Between a drone's upper deck and its strapped-on 110 g battery we need a layer that stops the battery from sliding and keeps it off the screws. Seen from the middle of the craft, y forward, the deck is about 31 mm wide there. Button heads 5.7 mm across and 1.65 mm high stand at (±11, −62.5), (±13.75, −22) and (±12.7, 54.5). The deck has windows that should stay open: a pair at y −51 to −35, two on the centre line at y −35 to −12 and 13 to 30, and four around a cross band at y −5 to 5. Pull-outs load the layer with 8 N. Wet grass is normal; 300 a year.

Grip and softness call for rubber, and outdoor use for EPDM. The sheet is 2.5 mm thick, so the battery sits 2.5 − 1.65 = 0.85 mm above the screw heads. Adhesive backing holds it to the deck without more screws.

The pad is about 93 mm long and 30 mm wide. It ends just ahead of the rear heads and well behind the front ones. Two side notches pass the middle heads, whose inner edges lie at x 10.9; the notches go in to 10.2.

The deck's windows are repeated in the pad. The four around the cross band are joined into one opening, 24.8 mm wide, over the band.

Some webs that remain are only 2.7 mm wide, hardly more than the sheet's thickness. A steel-rule die would squeeze them out of shape, so the pad is laser-cut, which also needs no tool.

The part in build123d (millimetres):

```python
"""Battery pad."""

from build123d import *

PAD_T = 2.5
REAR_HEX = [(6.3, -51.6, 1.2), (9.2, -48.7, 1.2), (9.7, -38.2, 1.2), (6.2, -35.1, 1.2), (2.6, -38.5, 1.2), (2.5, -47.3, 1.2)]
REAR_KITE = [(0, -35.5, 2), (6.5, -29.4, 2), (0, -8, 1.8)]
FRONT_KITE = [(0, 11, 1.5), (6.2, 25, 1.5), (0, 31, 1.5)]
PENTAGON_TIP = [(10.1, 14.4, 1.5), (7.1, 15.8, 1.2), (4.7, 11.3, 4), (2.5, 9.5, 1.2)]  # before and behind the central band
PENTAGON_BASE = [(2.4, 5.4, 1.2), (10.1, 4.4, 2)]
PAD_TAIL = [(0, -55, 4.5), (7, -59.7, 6), (13.8, -58, 5)]
PAD_NOTCH = [(14.6, -26.2, 2.5), (10.2, -24.4, 3), (10.2, -19.4, 3), (15.1, -17.6, 2.5)]
PAD_NOSE = [(15.1, 21.5, 3), (0, 34.6, 3)]
PAD_BAND = (24.8, 10.0, 1.5)  # the opening across the central band: width, length, corner radius
PAD_BLEND_R = 0.6
QUARTERS = [(1, 1), (-1, 1), (-1, -1), (1, -1)]


def flipped(corners, sx=1, sy=1):
    return [(sx * x, sy * y, r) for x, y, r in corners]


def whole(half, sx=-1, sy=1):
    """A half outline and its mirror image; corners on the mirror line count once."""
    return half + [c for c in flipped(half, sx, sy)[::-1] if c not in half]


def pair(corners):
    return [corners, flipped(corners, sx=-1)]


def rounded(corners):
    """The face inside a list of corners."""
    anticlockwise = sum(a[0] * b[1] - a[1] * b[0] for a, b in zip(corners, corners[1:] + corners[:1])) > 0
    with BuildSketch() as face:
        Polygon(*[(x, y) for x, y, _ in (corners if anticlockwise else corners[::-1])], align=None)
        for x, y, r in corners:
            if r:
                fillet(face.vertices().sort_by_distance((x, y, 0))[0], r)
    return face.sketch


SHARED_WINDOWS = [*pair(REAR_HEX), whole(REAR_KITE), whole(FRONT_KITE)]

with BuildPart() as pad:
    with BuildSketch() as opening:
        RectangleRounded(*PAD_BAND)
        for sx, sy in QUARTERS:
            add(rounded(flipped([(PENTAGON_BASE[0][0], 0, 0), (PENTAGON_TIP[0][0], 0, 0)] + PENTAGON_TIP, sx, sy)))
        fillet(opening.vertices().filter_by(lambda v: abs(abs(v.Y) - PAD_BAND[1] / 2) < 0.01 and abs(v.X) < PENTAGON_TIP[0][0] + 0.01), PAD_BLEND_R)
    extrude(rounded(whole(PAD_TAIL + PAD_NOTCH + PAD_NOSE)), PAD_T)
    for window in [opening.sketch, *map(rounded, SHARED_WINDOWS)]:
        extrude(window, PAD_T, mode=Mode.SUBTRACT)

result = pad.part
```
